Four open ends of slotted aluminium profile are left on a robot's floor frame, at shin height, where people and trolleys pass. Design the cover that closes one.

The profile is 120 x 80 mm with 3 mm corners. Measured from the centre of its end, four cores at ±40, ±20 are tapped M8. The thread is 14 mm deep in the shortest members. The end is sawn square.

The cover carries no working load but will be kicked and bumped. It must leave no sharp edge and must not stand out past the profile's sides. The air is indoor, with some oil. 400 a year.

A flat plate is enough, because nothing has to seal or carry load. I laser cut it from 6 mm 6061-T6, so a change of outline needs no tool, then tumble it to take the edges off and anodise it to match the frame.

The outline is the profile's own, 120 x 80 mm with 3 mm corners, so nothing stands proud at the sides when the plate is set flush. Four 9 mm holes at ±40, ±20 take M8 screws and leave 0.5 mm all round for the scatter of the tapped cores. The plate can slip as far past a side, so it is held flush while the screws are tightened.

The thickness suits the screw as well as the bumps. An M8 x 16 reaches 10 mm into the core and stops 4 mm short of the end of the thread. Under a 1 mm sheet the same screw would reach 15 mm and bottom before it clamped.

The holes are plain, so the heads of socket cap screws would stand 8 mm out of the plate, where shins meet them. I therefore fit button head screws, M8 x 16 to ISO 7380-1, whose domed heads are 4.4 mm high. These reach just as deep, and the holes stay plain.

The part in OpenSCAD (millimetres):

```openscad
// End plate.

$fn = 96;

GRID = 40;
WIDE = 3 * GRID;
HIGH = 2 * GRID;
END_T = 6;
CORNER_R = 3;
CORNERS = [for (a = [-1, 1], b = [-1, 1]) [a, b]];
END_CORES = [for (c = CORNERS) [c[0] * GRID, c[1] * GRID / 2]];
M8_CLEARANCE = 9;
eps = 0.01;

module rectangle_rounded(wide, high, r) {
    offset(r = r)
        square([wide - 2 * r, high - 2 * r], center = true);
}

difference() {
    linear_extrude(height = END_T)
        rectangle_rounded(WIDE, HIGH, CORNER_R);

    // for button head screws, M8 x 16
    for (p = END_CORES)
        translate([p[0], p[1], -eps])
            cylinder(d = M8_CLEARANCE, h = END_T + 2 * eps);
}
```
